- Spacer on a robot's wheel axle. It passes the wheel's inward thrust, up to 153 N, from a shoulder on the axle into a ball bearing.
- Datum: the bearing's outer side face. The axle's shoulder, 24 mm across, is 15 mm away.
- The axle is 20 mm across there. The part goes on over a ground seat of 20.01 mm, which it must not scratch.
- The bearing's inner ring is 29 mm outside. Its seal and outer ring stand still while this part turns, and must not be touched.
- A fixed plate with a 41 mm hole surrounds the first 3 mm.
- It must stay put on the axle while the bearing is pressed on.
- Splashed with dirt and damp. 240 a year.

The thrust is small, so the shape follows from what the collar may touch. A nose 26 mm across and 3.5 mm long bears on the inner ring alone and holds the 32 mm body away from the seal.

The bore is 20.1 mm, which slides over the ground seat with 0.09 mm to spare, and both its ends are chamfered. At 15 mm long the collar fills the space between bearing and shoulder. Between the chamfer and the 24 mm shoulder about 100 mm² is in contact, so 153 N presses with 1.5 MPa.

An M6 set screw in the middle of the thick part holds the collar during assembly. The wall there is 6 mm, enough to hold a 6 mm screw. Thrust doesn't depend on the screw's grip.

Free-cutting steel turns quickly. Nose and bore are cut in one chucking, so that the face is square to the bore, and zinc keeps rust off.

The model, in FreeCAD:

```python
"""Axle collar. Its nose, at z = 0, bears on the inner ring alone."""

import FreeCAD as App
import Part
from FreeCAD import Vector

EDGE = 0.5
COLLAR_D, COLLAR_L, COLLAR_BORE = 32, 15, 20.1  # it passes over the bearing seat
COLLAR_NOSE_D, COLLAR_NOSE_L, COLLAR_SCREW_AT = 26, 3.5, 9.25

bore, nose, rim = COLLAR_BORE / 2, COLLAR_NOSE_D / 2, COLLAR_D / 2
points = [(bore + EDGE, 0), (nose, 0), (nose, COLLAR_NOSE_L), (rim - EDGE, COLLAR_NOSE_L), (rim, COLLAR_NOSE_L + EDGE), (rim, COLLAR_L - EDGE),
          (rim - EDGE, COLLAR_L), (bore + EDGE, COLLAR_L), (bore, COLLAR_L - EDGE), (bore, EDGE)]
profile = Part.Face(Part.makePolygon([Vector(x, 0, z) for x, z in points + points[:1]]))
collar = profile.revolve(Vector(0, 0, 0), Vector(0, 0, 1), 360)
collar = collar.cut(Part.makeCylinder(6 / 2, COLLAR_D, Vector(0, 0, COLLAR_SCREW_AT), Vector(1, 0, 0)))

result = collar
Part.show(result)
```
